Design the piston that drives a gripper's cam in both directions. Datum: the face where it meets the cam's stem; "rear" is away from the cam.

- Bore 32 mm, polished; stroke 4.77 mm, 60 cycles a minute; air up to 0.6 MPa on either side.
- Cam stem: 15.95 mm across, with a seat 12 mm in diameter and 5.5 mm deep, then an M6 thread. An M6 x 20 socket screw comes from the rear.
- Forward travel ends on a flat 25 mm boss at the datum face.
- The front air hole opens into the bore from 1.6 mm behind the datum at full stroke; the seal must not cross it.
- The cylinder's cap is 16 mm behind the datum at the rear stop.
- It carries a piston seal 32 x 24 x 3, a slit magnet ring 31.4 x 24 x 4 for switches outside the bore, and an O-ring 9.5 x 1.5 against leaks along the screw.
- 1,000 a year.

Everything here is concentric, so the piston is turned, with lands, grooves and pilot in one chucking. Aluminium 6061-T6 is light and does not shunt the magnet's field; hard anodising protects the lands.

The body is 31.8 mm across and 14.5 mm long, which leaves over 1 mm to the cap for air to enter. A 25 mm boss, 1 mm high, takes the stop and holds the rest of the front face back from it, so closing air can get in.

The seal's groove ends 2.7 mm behind the datum, clear of the air hole. The magnet sits behind it on a 24.2 mm root, so the slit ring hugs its seat. An 11 mm counterbore, 6.5 mm deep, sinks the screw's head.

A pilot of 11.92 x 5 mm centres the piston on the cam. Its O-ring groove leaves 1.5 mm of wall round the 6.6 mm screw hole.

CAD program (build123d, mm):

```python
"""Piston, from its rear face on z = 0; the datum, where it meets the cam's stem, is at z = 14.5, and forward is +z."""

from build123d import *

EDGE = 0.3  # broken edges
SEAT_PLAY = 0.08
O_GROOVE_W = 2
O_GROOVE_H = 1.2
PISTON_SEAL_ROOT = 24
PISTON_GROOVE_W = 3.3
STOP_D = 25
PISTON_D, PISTON_H, PISTON_BOSS = 31.8, 14.5, 1
MAGNET_BORE = 24
MAGNET_H = 4
MAGNET_Z = 2
MAGNET_GRIP = 0.2
MAGNET_ROOM = 0.2
PISTON_GROOVE_Z = 8.5
PILOT_D, PILOT_H, PILOT_GROOVE_Z = 12, 5, 16
PISTON_GROOVES = [(MAGNET_BORE + MAGNET_GRIP, MAGNET_Z, MAGNET_H + MAGNET_ROOM), (PISTON_SEAL_ROOT, PISTON_GROOVE_Z, PISTON_GROOVE_W),
                  (PILOT_D - 2 * O_GROOVE_H, PILOT_GROOVE_Z, O_GROOVE_W)]  # root diameter, place, width
PISTON_BOLT_Z, PISTON_BOLT_HOLE, PISTON_BOLT_BORE = 6.5, 6.6, 11


def half_section(*points):
    """An outline in (x, z): half of a round piece, or the side of a flat one."""
    with BuildSketch(Plane.XZ) as section:
        Polygon(*points, align=None)
    return section.sketch


r, front = PISTON_D / 2, PISTON_H - PISTON_BOSS
pilot, tip = (PILOT_D - SEAT_PLAY) / 2, PISTON_H + PILOT_H
with BuildPart() as piston:
    revolve(half_section((0, 0), (r - EDGE, 0), (r, EDGE), (r, front - EDGE), (r - EDGE, front), (STOP_D / 2, front), (STOP_D / 2, PISTON_H),
                         (pilot, PISTON_H), (pilot, tip - EDGE), (pilot - EDGE, tip), (0, tip)), Axis.Z)
    # Grooves for the magnet, the piston seal and the pilot's O-ring
    with BuildSketch(Plane.XZ):
        for root, z, width in PISTON_GROOVES:
            with Locations((root / 2, z)):
                Rectangle(r, width, align=Align.MIN)
    revolve(axis=Axis.Z, mode=Mode.SUBTRACT)
    with Locations(Rot(180, 0, 0)):
        CounterBoreHole(PISTON_BOLT_HOLE / 2, PISTON_BOLT_BORE / 2, PISTON_BOLT_Z)
    chamfer(piston.edges().filter_by(GeomType.CIRCLE).group_by(Axis.Z)[0].sort_by(SortBy.RADIUS)[0], EDGE)

result = piston.part
```
